A moxa stick stands in a steel guide tube and burns away at its lower end. Something must push it down steadily, with about 1 N, so that the ember stays on its igniter until only a stub is left.

The tube's bore is 28 mm. The stick is 25 mm across, and when new its top is 39 mm below the tube's upper end, which a cap closes. The head may tilt by 60°, and the push must not stop then. Staff drop the part in by hand on every new stick and tip it out with the stub, which can still be hot. Tar and ash settle on everything in there. We need 200 a year.

Gravity gives the same push from the first millimetre to the last, while a spring would fade and lose its temper in the heat. So this is a plain loose slug.

A diameter of 27 mm leaves 0.5 mm all round in the tube, enough for some tar, and covers the whole stick. At 22 mm long it weighs about 99 g, hence 0.97 N, and leaves 17 mm free under the cap. Tilted by 60° it still slides as long as friction stays below 1 / tan 60° = 0.58.

Stainless 303 doesn't rust, can be scrubbed, and turns easily from bar. Both ends have the same 0.5 mm chamfer, so it can't catch on the tube's edge and there is no wrong way to drop it in.

CAD program (CadQuery, mm):

```python
"""Stick weight."""

import cadquery as cq

WEIGHT_D = 27
WEIGHT_T = 22


def make_stick_weight():
    return cq.Workplane("XY").circle(WEIGHT_D / 2).extrude(WEIGHT_T).faces("<Z or >Z").edges().chamfer(0.5)


result = make_stick_weight()
```
